- Keeps the two legs of a U-shaped steel jaw apart where a bolt clamps them.
- The legs are 72 mm apart before painting, and paint takes about 0.07 mm from each face. Each of the two faces may lie 0.3 mm off its place, so the gap may be 0.6 mm out either way. The spacer goes in from the side, by hand.
- An M10 bolt with a 16 mm head runs through it and draws the legs down on it.
- It is also the end stop of a lever that turns about an axis 135 mm away. A user who forces the lever puts about 3 kN sideways on it, at any height.
- The tail of a bending block leans on it as well, above the lowest 10 mm.
- Oily workshop. One per tool, 3,000 a year.

Length decides whether this piece can be fitted. At 71.5 mm it has 0.5 mm of room in the bare jaw and 0.36 mm after painting. The bolt then closes the rest. That holds for a jaw of 72 mm. At the tight end of its band the jaw is 71.4 mm, or 71.26 mm painted, and the spacer is 0.24 mm too long to go in. At the wide end, 72.6 mm, the bolt draws the painted legs in by 0.96 mm and their tips by four times as much, to 68.6 mm apart. That pinches the lever between them, which is 69.64 mm high with its paint. So the jaw's designer is asked for a limit on the gap itself, on top of the 0.3 mm for each face: each jaw is gauged where the spacer sits, before painting, and set to between 71.8 and 72.1 mm. The spacer's length is held within 0.05 mm. This leaves at least 0.11 mm of room for the spacer and 0.28 mm for the lever. Taking 0.4 mm off the spacer instead would close the jaw's tips by 1.6 mm more, onto the lever that swings between them.

It is turned from free-cutting steel bar, bored 10.5 mm for the bolt, tumbled and blackened. The body is 22 mm across. With 3 kN at mid-length the bending moment is 3,000 x 71.5 / 4 = 54 N m, or 54 MPa, before counting any help from the bolt.

The lowest 8 mm is turned down to 16 mm, the diameter of the bolt's head, so it presses on as large a patch of the lower leg as the head does on the upper one. This foot is the most stressed part when the 3 kN comes just above it: 3,000 x 8 x 63.5 / 71.5 = 21 N m, or 65 MPa, still far below the steel's yield. The tail of the block touches only the full diameter above. Outer edges are chamfered by 0.5 mm to slide past the paint.

CAD program (OpenSCAD, mm):

```openscad
// Long spacer.

$fn = 96;

STRAP_T = 8;
HEAD_H = 88;
CAP_D = 16;
SPACER_D = 22;
FOOT_D = CAP_D;  // the foot bears on as much of the strap as the bolt's head does
FOOT_H = 8;
SPACER_BORE = 10.5;
SPACER_PLAY = 0.5;  // room to slide it into the coated yoke; the bolt takes this up, and the tips close 4 times as far
EDGE = 0.5;
SPACER_L = HEAD_H - 2 * STRAP_T - SPACER_PLAY;  // plus or minus 0.05, for a jaw set to between 71.8 and 72.1 before painting

module spacer() {
    rotate_extrude()
        polygon([
            [SPACER_BORE / 2, 0],
            // foot
            [FOOT_D / 2 - EDGE, 0],
            [FOOT_D / 2, EDGE],
            [FOOT_D / 2, FOOT_H],
            // sleeve
            [SPACER_D / 2 - EDGE, FOOT_H],
            [SPACER_D / 2, FOOT_H + EDGE],
            [SPACER_D / 2, SPACER_L - EDGE],
            [SPACER_D / 2 - EDGE, SPACER_L],
            [SPACER_BORE / 2, SPACER_L]
        ]);
}

spacer();
```
